Under a robot vacuum, a frame round the brush roller's opening keeps rugs and cords away and holds the roller in. Owners take it off by hand to cut away hair. The datum is the roller's middle, with y rearward and heights from the floor. The roller is 165 mm long, its axis at 19 mm; it is 38 mm across over the middle 162 mm, and 26 mm at its end flanges. Its housing ends at 5.5 mm height, and has a flange with its upper face at 18.8 mm and slots 13 mm long at x ±40, from y ±24.15 to ±26.9. At one end a loose bearing cap, 14 mm square, spans x -91 to -84; its underside is at 12 mm and must be held up. The opening in the robot's belly is 198 mm wide and runs from y -32.5 to 34. Two 1 mm wire staples across the mouth, at x ±27.5 with legs at y ±17.5, and a rubber lip behind it, with a base 1 mm thick from y 19.5 to 26, are to be fixed to this part. It slides over carpet edges. Yearly quantity: 300,000.

Hair has to come out without tools, so the guard clips on. It is an ABS moulding: a flat frame of 192 x 63 mm, 2 mm thick, with a mouth of 166 x 30 mm. The roller comes through with at least 1.6 mm on each side.

Four latches rise through the housing's slots and catch its flange 13 mm higher. Each bends 0.7 mm; with a thickness of 1.6 mm that strains the root by 1.5 x 1.6 x 0.7 / 13.3² = 1 %, which ABS takes many times. The barbs have ramps both ways, so a pull frees them. A window under each barb lets the mould form it without a moving core.

A small wall, 6.5 mm high, reaches up to the loose bearing cap and holds it. The front edge is bevelled to ride onto carpet. Five shallow grooves cross the front bar. Four pads let the rear bar glide. They are 1.3 mm high and so stand 0.3 mm proud of the lip's base, which is 1 mm thick; at 0.8 mm they would end 0.2 mm short of it, and the rubber would rub first.

The part in CadQuery (millimetres):

```python
"""Roller guard. The origin is on the floor, 8 mm behind the roller's middle; y runs rearward."""

import math
import cadquery as cq

DRAFT = 1
SHUT = 3.5
ROLLER_Y = -8
ROLLER_D = 38
ROLLER_Z = ROLLER_D / 2
FLOAT_AT = (-59, 17.8)
END_CAP, END_CAP_X = (7, 14), -84
GUARD, GUARD_Z, MOUTH = (96, -39, 24), (3.5, 5.5), (83, -23, 7)
LATCH_X, LATCH_WIDTH, LATCH_Y, WIRE_X, WIRE_D = 40, 12, (-34, 18), 27.5, 1
GUARD_BAYS, GUARD_GROOVE, GUARD_PAD, GUARD_PADS = 6, (0.8, 0.6), (8, 4, 1.3), [(27, 21), (73, 21)]  # grooves in its front bar, and gliding pads on its rear one, 0.3 prouder than the lip's base
WIRE_HALF = (MOUTH[2] - MOUTH[1]) / 2 + 2.5


def both(*places):
    """Each place on the left and on the right."""
    return [(side * x, y) for x, y in places for side in (1, -1)]


def slab(half, front, rear, corner):
    """A round-cornered block as thick as the guard."""
    return (
        cq.Workplane("XY", origin=(0, (front + rear) / 2, GUARD_Z[0]))
        .rect(2 * half, rear - front)
        .extrude(GUARD_Z[1] - GUARD_Z[0])
        .edges("|Z")
        .fillet(corner)
    )


LATCH_CATCH = FLOAT_AT[1] + 1
LATCH_FACE = [(0.5, GUARD_Z[1]), (0.7, LATCH_CATCH - 0.2), (1.6, LATCH_CATCH + 0.7)]


def at_latches(profile):
    """A profile of (outward, z) between the leaning flanks of each of the guard's latches."""
    tabs = cq.Workplane("YZ")
    for at in LATCH_Y:
        tabs = tabs.polyline([(at + out * math.copysign(1, at), z) for out, z in profile]).close()
    flanks = (
        cq.Workplane("XY", origin=(0, 0, GUARD_Z[0]))
        .pushPoints(both((LATCH_X, 0)))
        .rect(LATCH_WIDTH, 100)
        .extrude(LATCH_CATCH + 4 - GUARD_Z[0], taper=SHUT)
    )
    return tabs.extrude(GUARD[0], both=True).intersect(flanks)


(half, front, rear), (low, high), catch = GUARD, GUARD_Z, LATCH_CATCH
guard = slab(half, front, rear, 2)

# ramp for carpet edges
ramp = (
    cq.Workplane("YZ")
    .polyline([(front - 1, low), (front + 2.2, low), (front - 1, high - 0.6)])
    .close()
    .extrude(100, both=True)
)
guard = guard.cut(ramp).cut(slab(*MOUTH, 1))

# holds the end cap up
x0, x1 = END_CAP_X - END_CAP[0] + 2, END_CAP_X - 3
rest = (
    cq.Workplane("XY", origin=((x0 + x1) / 2, ROLLER_Y, high))
    .rect(x1 - x0, 12)
    .extrude(ROLLER_Z - END_CAP[1] / 2 - high, taper=DRAFT)
)
guard = guard.union(rest)

# ramps on and off
latches = at_latches([(-1.1, high), *LATCH_FACE, (1.6, catch + 1.1), (0.5, catch + 3.2), (-0.6, catch + 3.2)])
latch_windows = at_latches([(0.5, low), *LATCH_FACE, (2.7, low)])
guard = guard.union(latches).cut(latch_windows)

width, depth = GUARD_GROOVE
grooves = (
    cq.Workplane("XY", origin=(0, (front + MOUTH[1]) / 2, low))
    .rarray(WIRE_X, 1, GUARD_BAYS - 1, 1)
    .rect(width, MOUTH[1] - front)
    .extrude(depth)
)
guard = guard.cut(grooves)

# the corners stay round down to the pads' ends
glide = (
    cq.Workplane("XY")
    .placeSketch(cq.Sketch().rect(*GUARD_PAD[:2]).vertices().fillet(1.2))
    .extrude(-GUARD_PAD[2], taper=30)
)
for x, y in both(*GUARD_PADS):
    guard = guard.union(glide.translate((x, y, low)))

wire_holes = (
    cq.Workplane("XY", origin=(0, ROLLER_Y, low))
    .rarray(2 * WIRE_X, 2 * WIRE_HALF, 2, 2)
    .circle((WIRE_D + 0.05) / 2)
    .extrude(high - low)
)
guard = guard.cut(wire_holes)

result = guard
```
